- Closes the front of a robot forearm's hollow root and holds the tube through which the torch cable slides.
- Datum: the root's front face, on its axis; forward is positive.
- Root: bore 98, outside 114, six M4 threads on a 105.5 circle.
- Tube: 45 outside, 41 inside. Its end comes to +12 and must not creep or turn.
- Motor wires wind round the tube inside the root, up to 20 mm behind the face.
- The cable rubs and bends over the mouth in every move, leaning on it with up to 100 N.
- Spatter and dust outside.
- Quantity: 300 a year.

The cable decides the mouth. A lip at +12 stops the tube, and its bore is also 41 mm, so the cable meets no step. At the front a smooth 3 mm radius leads from the bore into the face: a chamfer of that size would leave two edges, which chafe the cable as it bends and rubs under 100 N.

The tube sits in a 45.1 mm bore, 24 mm long, half of it behind the face on a 54 mm boss that stays clear of the wires. An M4 set screw in the 62 mm collar stops creep and turning; the collar's wall gives it 8 mm of thread.

A 3 mm spigot of 97.9 mm centres the cap. The flange is 5 mm thick and flush with the root at 114 mm. Load is slight: 100 N at the mouth, 16 mm out, pulls a screw with 15 N at most.

Every surface except the seven holes is round, so the cap is turned from 6061, drilled in a jig and painted. Only the front and the rim get paint. The mouth, the collar's thread and all behind the flange stay bare: a coat of some 0.06 mm would fill the 0.05 mm that spigot and tube bore have all round, and the cable would rub it off the mouth.

The part in OpenSCAD (millimetres):

```openscad
// Root cap.

$fn = 192;
eps = 0.01;

ROOT_D = 114;
GUIDE_TUBE_D = 45;
ROOT_BORE_D = 98;
ROOT_CAP_THICK = 5;
ROOT_CAP_CIRCLE = 105.5;
COLLAR_D = 62;
GUIDE_SEAT = 12;
CLEAR = 4.5;  // M4, ISO 273 medium
COLLAR_TAP = 4;
COLLAR_TAP_DEPTH = 9;

SEAT_D = GUIDE_TUBE_D + 0.1;
SPIGOT_D = ROOT_BORE_D - 0.1;
SLEEVE_D = 54;
MOUTH_D = 41;
MOUTH_R = 3;
BOTTOM = -12;
TOP = 16;
CHAMFER = 0.5;
COLLAR_CHAMFER = 2;

// A half section of (radius, z).
module root_cap_section() {
    c = CHAMFER;
    polygon(concat(
        [
            [SEAT_D / 2, BOTTOM + c],
            [SEAT_D / 2 + c, BOTTOM],
            [SLEEVE_D / 2 - c, BOTTOM],
            [SLEEVE_D / 2, BOTTOM + c],
            [SLEEVE_D / 2, -3],
            [SPIGOT_D / 2 - c, -3],
            [SPIGOT_D / 2, -3 + c],
            [SPIGOT_D / 2, 0],
            [ROOT_D / 2, 0],
            [ROOT_D / 2, ROOT_CAP_THICK - c],
            [ROOT_D / 2 - c, ROOT_CAP_THICK],
            [COLLAR_D / 2, ROOT_CAP_THICK],
            [COLLAR_D / 2, TOP - COLLAR_CHAMFER],
            [COLLAR_D / 2 - COLLAR_CHAMFER, TOP]
        ],
        // the mouth has a radius, as a chamfer's edges would chafe the cable
        [for (a = [90 : 5 : 180])
            [MOUTH_D / 2 + MOUTH_R + MOUTH_R * cos(a), TOP - MOUTH_R + MOUTH_R * sin(a)]],
        [
            [MOUTH_D / 2, GUIDE_SEAT],
            [SEAT_D / 2, GUIDE_SEAT]
        ]
    ));
}

module root_cap_holes() {
    for (k = [0 : 5])
        rotate([0, 0, 60 * k])
            translate([ROOT_CAP_CIRCLE / 2, 0, -eps])
                cylinder(h = ROOT_CAP_THICK + 2 * eps, d = CLEAR);
}

module collar_tap() {
    rotate([0, 0, 30])
        translate([COLLAR_D / 2 - COLLAR_TAP_DEPTH, 0, 8.5])
            rotate([0, 90, 0])
                cylinder(h = COLLAR_TAP_DEPTH + eps, d = COLLAR_TAP);
}

difference() {
    rotate_extrude() root_cap_section();
    root_cap_holes();
    collar_tap();
}
```
